A practice head sits on this piece, which turns and tilts in a ball joint. Measure from the ball's centre.

The joint takes a 25 mm ball. Its opening is 21 mm across at 6.8 mm up and widens to 24 mm at 9.5 mm, where the housing ends; the housing's side lies within 18.2 mm radius. On one side a slot 10.6 mm wide runs down to 4.8 mm below centre, so that the head can lie over on its side. The piece is fitted from below, through the opening.

The head's socket is a cone, 20 mm at the mouth and 17.5 mm across 44 mm further in, 55 mm deep. Friction alone holds the head. We want 25 degrees of tilt all round and at least 80 into the slot. The locked joint passes 3 N m. It is visible, and meets wet hair. 50,000 a year.

Ball, neck and cone are all round about one axis, so I turn the piece from bar in one chucking. That keeps the ball true to the cone.

The cone copies the socket, 20 to 17.5 mm over 44 mm, and just passes the 21 mm opening. With the chamfer at its root it is 46.5 mm long, so it doesn't reach the socket's blind end.

The neck is 9 mm. That leaves 0.8 mm a side in the slot and 32 degrees of tilt elsewhere. At 3 N m its bending stress is 32 x 3,000/(π x 9³) = 42 MPa, low for 6061-T6 aluminium. Both ends of the neck have 2 mm radii. The shoulder starts 24 mm from the ball's centre, so it clears the housing's 18.2 mm side when the head lies over.

An 8 mm flat under the ball is where the piece is parted off. It is polished, then anodised 10 µm against the wet.

The part in FreeCAD (millimetres):

```python
"""Peg."""

import FreeCAD as App
import Part
from FreeCAD import Vector
from math import sqrt

PEG_D, PEG_TOP_D, PEG_LENGTH, PEG_CHAMFER, PEG_ROUND, NECK_D, NECK_ROUND = 20, 17.5, 46.5, 2.5, 2, 9, 2
BALL_D = 25
BALL_FLAT = 8
PEG_START = 24

# About the ball's centre. The 20 mm taper fits the socket of a practice head
top = PEG_START + PEG_LENGTH
flat = Vector(BALL_FLAT / 2, 0, -sqrt(BALL_D**2 - BALL_FLAT**2) / 2)
root = Vector(NECK_D / 2, 0, sqrt(BALL_D**2 - NECK_D**2) / 2)

ball = Part.Arc(flat, Vector(BALL_D / 2, 0, 0), root).toShape()
outline = Part.makePolygon([
    root,
    Vector(NECK_D / 2, 0, PEG_START),
    Vector(PEG_D / 2 - PEG_CHAMFER, 0, PEG_START),
    Vector(PEG_D / 2, 0, PEG_START + PEG_CHAMFER),
    Vector(PEG_TOP_D / 2, 0, top),
    Vector(0, 0, top),
    Vector(0, 0, flat.z),
    flat,
])
profile = Part.Face(Part.Wire([ball] + outline.Edges))
peg = profile.revolve(Vector(0, 0, 0), Vector(0, 0, 1), 360)

neck_edges = [
    e for e in peg.Edges
    if isinstance(e.Curve, Part.Circle) and abs(e.Curve.Radius - NECK_D / 2) < 0.01
]
peg = peg.makeFillet(NECK_ROUND, neck_edges)

top_edges = [e for e in peg.Edges if e.BoundBox.ZMin > top - 0.01]
peg = peg.makeFillet(PEG_ROUND, top_edges)

result = peg
Part.show(result)
```
